This part covers each end of a drone's hollow foam centre section, which a foam wall 4 mm thick already closes: an airfoil from x 356 to 691 mm aft of the nose that reaches about 26 mm above and 15 mm below the level of the spars, with the face of a plastic saddle standing 2.2 mm outboard of the foam. On that level two spars of 16 and 12 mm pass at x 490 and 600 and bear in sleeves of their own; wiring tubes of 19.3 and 9.4 mm bore end against the part at x 549 and 618, and a tab 20 mm wide and 4 mm thick, standing on the level, comes through at x 425. It sees only knocks and the rub of leads, it should weigh little and match the dark foam, and the yearly need is 600.

The part must be flat, thin and exact in its holes, and it carries little. Laser-cut plywood, 2 mm thick, suits that: it leaves 0.2 mm to the saddle, bonds well to foam and needs no tool. Paint matches it to the body.

The outline is the airfoil grown by 0.5 mm at nose and crest, so the foam's edge is covered there. The growth fades to nothing at the tail, where the rib is flush with the foam; a small shift in bonding bares a line of dark foam there, which does no harm. The spar holes are 16.6 and 12.6 mm, wide enough that the spars touch their sleeves and not the wood. The wiring holes equal the tubes' bores, so the rib covers the tubes' ends and leaves no step for a plug to catch on. The tab's slot has 0.15 mm of play on each side.

Five rounded windows beside these openings save mass. The webs left between neighbours are 5 to 7 mm wide, enough to handle and bond the rib by them without breaking it. The rim is thinner: 2 mm under the front window and 2.6 mm over the rear one. The foam wall backs it once it is bonded; until then the rib should not be lifted by the rim there, which could snap.

The model, in CadQuery:

```python
"""Root rib. Covers the centre section's end; drawn flat, with x aft from the nose, y up and the spars' level at y = 138."""

import math
import cadquery as cq

BODY_RIBS = [
    (0, -5, 774, 92, 71, 33, 40),
    (26, 0, 774, 91, 70, 33, 40),
    (50, 15, 771, 86, 67, 33, 13),
    (72, 43, 764, 78, 62, 33, 2),
    (92, 86, 754, 67, 54, 33, 2),
    (110, 144, 746, 53, 42, 32, 2),
    (134, 224, 734, 33, 24, 29, 2),
    (185, 253, 716, 29, 19, 27, 2),
    (245, 286, 699, 27, 17, 27, 2),
    (310, 323, 690, 25, 16, 27, 2),
    (370, 356, 691, 24, 16, 27, 2),
]
BELLY = (0.46, 0.6)  # deepest place and fullness of the underside
SEAM_Z, PUSHER_Z = 138, 152
SEAM = [(-100, SEAM_Z), (660, SEAM_Z), (690, 142), (720, 144), (748, PUSHER_Z), (900, PUSHER_Z)]  # x and height: the airfoil's tail lies on this line
MAIN_SPAR, REAR_SPAR = (490, 16, 14), (600, 12, 10)
SPARS = (MAIN_SPAR, REAR_SPAR)
SPAR_PLAY = 0.3
TAB = (20, 70, 4)
PLY = 2
LEAD_X = 618
SADDLE_SCREWS = [(425, 75, 50), (673, 55, 32.5)]  # only the first x is used here: the tab's
BOOM_CONDUIT, SERVO_CONDUIT = (549, 20, 19.3, 85), (LEAD_X, 10, 9.4, 66)
CONDUITS = (BOOM_CONDUIT, SERVO_CONDUIT)
RIB_PROUD, ROOT_RIB_WINDOWS = 0.5, [(392, 32, 18), (458, 34, 26), (519, 28, 24), (576, 24, 20), (642, 26, 8)]  # x, length, height
STATIONS = [(1 - math.cos(0.8 * math.pi * k / 13)) / (1 - math.cos(0.8 * math.pi)) for k in range(14)]


def swell(t, crest, fullness=0.5):
    """An airfoil's side at t of its chord: 1 at the crest."""
    return (t / crest) ** fullness * (max(1 - t, 0) / (1 - crest)) ** (fullness * (1 - crest) / crest)


def airfoil(upper, lower):
    """A closed outline from two rows of points that run aft from the leading edge."""
    points = [*upper[::-1], *lower[1:]]
    return cq.Workplane("XY").spline(points, parameters=list(range(len(points)))).close()


def seam_z(x):
    return next(a + (b - a) * (x - x0) / (x1 - x0) for (x0, a), (x1, b) in zip(SEAM, SEAM[1:]) if x <= x1)


def body_point(rib, t, up, proud=0):
    """On the upper (up = 1) or lower (-1) skin, at t of a rib's chord."""
    _, lead, trail, high, deep, crest, tail = rib
    side = (high + proud) * swell(t, crest / 100) if up > 0 else (deep + proud) * swell(t, *BELLY)
    edge = 2 * t + (tail - 2) * t**7 * (1 - 0.14 * t**20)
    return (lead - proud + (trail - lead + proud) * t, SEAM_Z + (seam_z(trail) - SEAM_Z) * t + up * (side + edge))


def body_section(rib, proud=0):
    return airfoil(*([body_point(rib, t, up, proud) for t in STATIONS] for up in (1, -1)))


rib = body_section(BODY_RIBS[-1], RIB_PROUD).extrude(PLY)

for x, d, _ in SPARS:
    rib = rib.pushPoints([(x, SEAM_Z)]).circle(d / 2 + SPAR_PLAY).cutThruAll()
for x, _, bore, _ in CONDUITS:
    rib = rib.pushPoints([(x, SEAM_Z)]).circle(bore / 2).cutThruAll()
for x, length, high in ROOT_RIB_WINDOWS:
    rib = rib.pushPoints([(x, SEAM_Z + 2.5)]).slot2D(length, high).cutThruAll()
rib = (
    rib.pushPoints([(SADDLE_SCREWS[0][0], SEAM_Z + TAB[2] / 2)])
    .rect(TAB[0] + 0.3, TAB[2] + 0.3)
    .cutThruAll()
)

result = rib
```
